- A fixed spindle, standing out from one side of a 10 mm aluminium plate, for a free-running roller that guides tape backing.
- Roller: 64 mm long, starting 13 mm from the plate, with a ball bearing flush in each end (8 mm bore, 16 outside, 5 wide; inner ring 10.5 across at its face).
- The roller must spin freely and come off from the front.
- Loads: 10 N from the backing. Hands lean on the roller when the web is threaded: allow 100 N at the outer end.
- The plate's back is free for a screw head.
- 40 a year, indoors.

The hand load decides: 100 N at the end of an 8 mm spindle, 64 mm from its shoulder. The bending stress there is 100 × 64.3 / 49 = about 130 MPa, easy for quenched and tempered 42CrMo4. The bar is bought in that state, so the pin only needs turning, then blackening against rust.

The screw behind the foot works harder. At the plate the same push makes 100 × 77.3 = 7.7 N m. To tip the foot over its edge, 4.95 mm from the middle inside the chamfer, it must overcome 7730 / 4.95 = about 1.6 kN. An M4 screw of class 8.8, tightened to 3 N m, clamps with about 4 kN, so the pin holds, though the foot's edge begins to lift a hair at about 80 N. A screw that is only nipped up would not do.

A 10.5 mm foot, 13 mm long, sets the roller's distance and touches only the inner ring, so the bearing's seal runs free. The 8 mm length is 64.3 mm, 0.3 mm more than the roller. A washer screwed to the end therefore keeps the roller without squeezing it.

Both ends are tapped M4, 12 mm deep. One screw pulls the foot against the plate from behind; the other holds the washer, and undoing it frees the roller from the front. For that the bearings must slide on the spindle. A full 8 mm could be 0.008 mm more than their bore, so it is drawn at 7.985 mm, and its finished size, blackening included, is 7.98 to 7.99 mm. In a bore of 7.992 to 8 mm that leaves 0.002 to 0.02 mm of play.

The part in CadQuery (millimetres):

```python
"""Idler pin."""

import cadquery as cq

PITCH = {3: 0.5, 4: 0.7, 5: 0.8, 6: 1, 8: 1.25, 10: 1.5, 16: 2}
BEARINGS = {"686": (6, 13, 5), "688": (8, 16, 5), "6001": (12, 28, 8), "6002": (15, 32, 9)}
ROLLER_L = 64
ROLLER_Z = 13
END_PLAY = 0.3
SLIDING = 0.015  # the spindle is finished to 7.98 to 7.99, so that the bearings slide on it


def tap(body, face, size, depth):
    """A blind tapped hole in the middle of the face; it is drilled three pitches deeper."""
    body = body.faces(face).workplane().hole(size, depth)
    return body.faces(face).workplane().hole(size - PITCH[size], depth + 3 * PITCH[size])


shoulder = ROLLER_Z
length = ROLLER_L
lead = 0.3

part = (
    cq.Workplane("XY")
    .circle(10.5 / 2)
    .extrude(shoulder)
    .faces(">Z")
    .workplane()
    .circle((BEARINGS["688"][0] - SLIDING) / 2)
    .extrude(length + END_PLAY)
    .faces("<Z or >Z")
    .edges()
    .chamfer(lead)
)
part = tap(part, "<Z", 4, 12)
part = tap(part, ">Z", 4, 12)

result = part
```
